- Passes a hand lever's pull to the sliding sleeve of a trailer coupler. Datum: the lever's pivot stud, 16 mm across at its base; "ahead" is toward the sleeve.
- Sleeve: round, 66.5 mm across; its centreline runs 15 mm to the left of the stud, looking ahead. With the coupler open, its rear edge is 41 mm ahead. The joint is a weld on its top, 4.75 mm above the base plate.
- From there the sleeve moves 20.5 mm ahead; it must be stopped after 3 mm rearward, against the stud.
- Lever: its underside is 10 mm above the plate. It carries an 8 mm pin on a 23.5 mm arm that reaches across the sleeve's centreline and swings 30° either side of square to the travel.
- The sleeve must not turn.
- Pull: 74 N normally, 330 N when the lever is forced.
- Painted, gritty, outdoors; 20,000 needed yearly.

There are 5.25 mm between the sleeve's top level and the lever. A flat 4 mm strip fits and leaves 1.25 mm under the lever for paint and dirt. S235 is ample for 330 N and welds well; stamping gives the whole outline at once.

The lever's pin moves on an arc, 23.5 × (1 - cos 30°) = 3.1 mm sideways. It runs in a cross slot 14.5 mm long and 8.5 mm wide, which lets it wander sideways with only 0.5 mm of lost travel. The webs beside the slot are over 6 mm, 1.5 thicknesses.

A 12 mm wide tongue laps the sleeve by 14 mm, for a weld along each side. Its edge passes 1 mm from the stud's base, so the stud helps to keep the sleeve from turning that way. The other way the slot's end meets the lever's pin, after 4.3 mm at most. A shoulder on the same side stands 3 mm ahead of the stud when the coupler is open, and stops the rearward travel there.

The part in CadQuery (millimetres):

```python
"""Link. x runs ahead from the slot's middle, y from the sleeve's centreline toward the stud; z = 0 is the upper face, and z points down.

The collar is the sleeve. BALL_X, COLLAR_X and PIVOT count from a point on its centreline, 122 mm behind the stud.
"""

import cadquery as cq

BALL_X = 290
STOP_X = -43  # from BALL_X; here the sleeve's front end is stopped
COLLAR_X = 163
COLLAR_L = 63.5
FORWARD, BACK = BALL_X + STOP_X - COLLAR_X - COLLAR_L, 3  # the sleeve's travel from its place with the coupler open
STRIP = 4
PIVOT = cq.Vector(122, 15)
STUD_FLANGE = 16
LINK_PIN_D = 8
LINK_W, LINK_LAP = 6, 14  # half its width, and its lap on the collar
LINK_X, LINK_Y = PIVOT.x + (BACK - FORWARD) / 2, -7.5  # the middle of its slot
SHOULDER = PIVOT.x + STUD_FLANGE / 2 + BACK - LINK_X  # meets the stud with the collar right back
LINK_END = COLLAR_X + LINK_LAP - LINK_X
LINK_OUTLINE = [(-11, -21.5, 6), (11, -21.5, 6), (26, -LINK_W, 10), (LINK_END, -LINK_W, 2), (LINK_END, LINK_W, 2), (SHOULDER + 16, LINK_W, 8),
                (SHOULDER + 7, 21, 3), (SHOULDER, 21, 2), (SHOULDER, LINK_W, 2), (-11, LINK_W, 5)]
LINK_SLOT = (LINK_PIN_D + 6.5, LINK_PIN_D + 0.5)


def rounded(corners, thickness):
    """A plate from corners (x, y, radius)."""
    plate = cq.Workplane("XY").polyline([(x, y) for x, y, _ in corners]).close().extrude(thickness)
    for x, y, r in corners:
        if r:
            plate = plate.edges("|Z").edges(cq.selectors.NearestToPointSelector((x, y, thickness / 2))).fillet(r)
    return plate


slot = cq.Workplane("XY").center(0, LINK_Y).slot2D(*LINK_SLOT, angle=90).extrude(STRIP)
link = rounded(LINK_OUTLINE, STRIP).cut(slot)

result = link
```
